Two energy chains on a scanning frame end beside the part that they serve, not on it. Each needs an arm to hold its end bracket.
- The arm is fixed at one end by two M5 screws 18 mm apart. In one place they enter threads in a flat plate, in the other slot nuts in a rail.
- The chain's middle runs 64 mm from the line through those screws, parallel to it.
- The bracket is 25 mm wide and held by two M3 screws, 9 mm apart across the chain, with nuts behind.
- The chain and its leads pull or weigh up to 10 N, in any direction.
- The same design must serve both places.
- Indoors; 24 a year.

Both places offer a flat seat and the same reach, so a flat strip does for either. I laser-cut it from 3.04 mm 5052 sheet, 86 x 34 mm, with no bends.

The worst load is 10 N square to the sheet at the bracket, 64 mm out. At the M5 holes 23 mm of width remains, with a section modulus of 23·3.04²/6 = 35 mm³. The stress is 640/35 = 18 MPa, which is low for this sheet.

Two 5.5 mm holes take the fixing screws, and the sheet runs 8 mm past them. Two 3.4 mm holes lie along the arm's middle, 4.5 mm to either side of the chain's line. The M3 screws go right through to lock nuts, so the thin sheet needs no threads. Corners are rounded to 4 mm, because leads pass close by.

The model, in CadQuery:

```python
"""Chain anchor."""

import cadquery as cq

CLEARANCE = {3: 3.4, 4: 4.5, 5: 5.5, 6: 6.6, 8: 9}
COVER_T = 3.04
CHAIN_END_PITCH = 9
ANCHOR_L, ANCHOR_W, ANCHOR_PITCH, ANCHOR_REACH, ANCHOR_BACK = 86, 34, 18, 64, 8
CORNER_R = 2


def chain_screws(x, y):
    """Where an end bracket is screwed on."""
    return [(x + s * CHAIN_END_PITCH / 2, y) for s in (-1, 1)]


ANCHOR_SCREWS = [(0, s * ANCHOR_PITCH / 2) for s in (-1, 1)]

anchor = (
    cq.Workplane("XY")
    .center(ANCHOR_L / 2 - ANCHOR_BACK, 0)
    .rect(ANCHOR_L, ANCHOR_W)
    .extrude(COVER_T)
    .edges("|Z")
    .fillet(2 * CORNER_R)
)
screw_holes = (
    cq.Workplane("XY")
    .pushPoints(ANCHOR_SCREWS)
    .circle(CLEARANCE[5] / 2)
    .extrude(COVER_T)
)
chain_holes = (
    cq.Workplane("XY")
    .pushPoints(chain_screws(ANCHOR_REACH, 0))
    .circle(CLEARANCE[3] / 2)
    .extrude(COVER_T)
)

result = anchor.cut(screw_holes).cut(chain_holes)
```
